Guide pin for the sprung plate of a stamping die. Four stand in the plate and align it with the die below and the punch holder above; 80 a year.

Heights are from the plate's lower face, with the plate hanging free:
- Plate: 0 to 18 mm. Its bore can suit the pin, which enters from above. A backing plate with a 17 mm hole covers it.
- Holder: plain self-lubricating bush, 16 mm bore, 33 to 53 mm, then 10 mm of free 17 mm hole. The plate can rise 5 mm toward the holder.
- Die: bush of 21.985 mm bore, 45 mm deep from the die's face, with a cage of 3 mm balls. The room ends 70 mm below that face.
- Motion: 180 strokes a minute. The plate lifts up to 37 mm off the die; the pin must stay in the bush.
- Lubrication: light oil film.

One pin has to roll at its lower end, grip in the middle and slide at the top, so it gets three diameters. The ball track is 16 mm: 16 + 2 x 3 - 21.985 gives 0.015 mm of preload, so no play. It reaches 57 mm below the plate. With the plate 37 mm up, 20 mm is still in the bush; with it down, 13 mm of room remains.

The seat is 16.12 mm, for a 0.02 mm press fit in a 16.1 mm bore. The ground track therefore passes through freely. A 20 mm collar sets the depth, and the backing plate holds it in.

The tail is 15.99 mm, so it slides in the bush with 0.01 mm of play. Its 35 mm reach the top of the bush when the plate hangs lowest.

Balls need a hard track: 100Cr6, turned, hardened to 60 HRC and ground in one holding, to keep the diameters in line. That takes a centre in each end, 4 mm wide and 60 degrees. With one only in the lower end, a chuck would have to grip the tail, which would then need a second holding to be ground.

CAD program (OpenSCAD, mm):

```openscad
// Inner pin, upright. z = 0 is its lower end, 57 mm below the plate's lower face.

$fn = 96;

TIGHT = 0.02;
LEAD_IN = 1;
ROOT_R = 0.5;  // roots of hardened pieces, and run-outs at ground shoulders
UNDERCUT_W = 2;
STRIPPER_T = 18;
PIN_D = 16;
PIN_OUT = 57;
CENTRE_D = 4;
PIN_SEAT = 16.1;  // the ball track passes freely through the seat
PIN_COLLAR_D = 20;
PIN_COLLAR_H = 4;
PIN_TAIL = 35;
TAIL_PLAY = 0.01;  // in the holder's bush, on the diameter

PIN_BACK = PIN_OUT + STRIPPER_T;

// Section of a run-out groove beside a shoulder; way is its side along the axis.
module undercut(d, shoulder, way) {
    translate([d / 2 + ROOT_R, shoulder + way * UNDERCUT_W / 2])
        offset(r = ROOT_R)
            square(UNDERCUT_W - 2 * ROOT_R, center = true);
}

// Half section, from the axis outwards, with the lead-ins and a centre in each end.
module pin_profile() {
    pin_r = PIN_D / 2;
    seat_r = (PIN_SEAT + TIGHT) / 2;
    collar_r = PIN_COLLAR_D / 2;
    tail_r = (PIN_D - TAIL_PLAY) / 2;
    top = PIN_BACK + PIN_TAIL;
    centre_deep = CENTRE_D / 2 / tan(30);

    polygon([
        [0, centre_deep],
        [CENTRE_D / 2, 0],
        [pin_r - LEAD_IN, 0],
        [pin_r, LEAD_IN],
        [pin_r, PIN_OUT],
        [seat_r, PIN_OUT],
        [seat_r, PIN_BACK - PIN_COLLAR_H],
        [collar_r, PIN_BACK - PIN_COLLAR_H],
        [collar_r, PIN_BACK],
        [tail_r, PIN_BACK],
        [tail_r, top - LEAD_IN],
        [tail_r - LEAD_IN, top],
        [CENTRE_D / 2, top],
        [0, top - centre_deep]
    ]);
}

module pin() {
    rotate_extrude()
        difference() {
            pin_profile();
            undercut(PIN_D, PIN_BACK - PIN_COLLAR_H, -1);
            undercut(PIN_D, PIN_BACK, 1);
        }
}

pin();
```
